Each control line of a toy arm is wound on a small spool, and this worm turns the spool and must then hold it without creeping back. The spool's wheel has 12 straight teeth of module 0.8 mm, is 5.6 mm wide, and lies with its axis 8.1 mm from the worm's axis and at right angles to it; from the level of the wheel's axis, a floor 6.4 mm below has a 3.2 mm hole, and a cover 9.5 mm above has a 7 mm hole, 1.1 mm deep. A hand tool with a 3.3 mm square socket turns it from above. The line can load the worm with 12 N along its axis, either way, and 600,000 a year are needed.

Holding without creep asks for a low lead angle. A single thread of module 0.8 on a pitch radius of 3 mm has a lead of 2.5 mm, so the angle is atan(2.5 / 18.8) = 7.6°. It locks when friction exceeds about 0.13, and acetal on acetal has more.

The number needed rules out cutting threads, so it is injection moulded. Two mould halves, parted along its axis, would not let the thread go. The helix turns the 20° flanks back under themselves near the parting, as far round as atan(0.21 / 0.364) = 30° at the root, and the steel would hook behind them by 0.07 mm at the pitch radius and 0.10 mm at the root. So the mould needs four slides round the worm, each drawing a quarter of the thread straight out from the axis. A quarter begins 45° from the plane square to its draw, clear of those 30°, and the thread draws without unscrewing.

Three turns cover 7.5 mm, more than the wheel engages. Thrust can come either way, so there is a flange at each end: 6.6 mm on the floor and 8.4 mm under the cover, with 0.1 mm of room at each. On the floor, 12 N over about 25 mm² is only 0.5 MPa.

A 3 mm journal runs in the floor's hole and a 6.8 mm collar in the cover's. A 3 mm square stands 2 mm above the collar for the tool.

The model, in FreeCAD:

```python
"""Worm. Single start, right hand, along Z; the tool turns its square head. It locks itself, so the line stays as set; a flange at each end takes its thrust."""

import math
import FreeCAD as App
import Part
from FreeCAD import Vector

MODULE = 0.8
WORM_PITCH_R = 3
JOURNAL_D = 3
WORM_FOOT, WORM_COLLAR, WORM_HEAD, KEY = -6.4, 9.5, 12.5, 3       # from the middle of its thread
COLLAR_D, THRUST_D = 6.8, 6.6


def outline(points):
    """A closed outline through corners."""
    return Part.makePolygon(points + points[:1])


def outward(solid):
    """The solid with its faces turned outward."""
    if solid.Volume < 0:
        solid.reverse()
    return solid


def turned(*profile):
    """A profile (r, z), revolved about Z."""
    face = Part.Face(outline([Vector(0, r, z) for r, z in profile]))
    return outward(face.revolve(Vector(0, 0, 0), Vector(0, 0, 1), 360))


lead, root, crest = math.pi * MODULE, WORM_PITCH_R - 1.25 * MODULE - 0.1, WORM_PITCH_R + MODULE
half = lambda r: lead / 4 - 0.14 - (r - WORM_PITCH_R) * math.tan(math.radians(20))
flank = outline([Vector(root - 0.2, 0, -half(root - 0.2)), Vector(crest, 0, -half(crest)),
                 Vector(crest, 0, half(crest)), Vector(root - 0.2, 0, half(root - 0.2))])
helix = Part.makeLongHelix(lead, 3 * lead, WORM_PITCH_R, 0)
thread = outward(Part.Wire(helix.Edges).makePipeShell([flank], True, True))
thread.rotate(Vector(0, 0, 0), Vector(0, 0, 1), 180)
thread.translate(Vector(0, 0, -1.5 * lead))

part = turned((0, WORM_FOOT - 2.1), (JOURNAL_D / 2 - 0.3, WORM_FOOT - 2.1), (JOURNAL_D / 2, WORM_FOOT - 1.8), (JOURNAL_D / 2, WORM_FOOT + 0.1),
              (THRUST_D / 2, WORM_FOOT + 0.1), (THRUST_D / 2, WORM_FOOT + 1), (root, WORM_FOOT + 1.2), (root, WORM_COLLAR - 1.5),
              (4.2, WORM_COLLAR - 1.5), (4.2, WORM_COLLAR - 0.1), (COLLAR_D / 2, WORM_COLLAR - 0.1), (COLLAR_D / 2, WORM_COLLAR + 1),
              (0, WORM_COLLAR + 1))
part = part.fuse(thread)

head = Part.makeBox(KEY, KEY, WORM_HEAD - WORM_COLLAR, Vector(-KEY / 2, -KEY / 2, WORM_COLLAR))
head = head.makeFillet(0.3, [e for e in head.Edges if abs(e.CenterOfMass.z - WORM_HEAD) < 0.01])
part = part.fuse(head.rotated(Vector(0, 0, 0), Vector(0, 0, 1), 45))

result = part
Part.show(result)
```
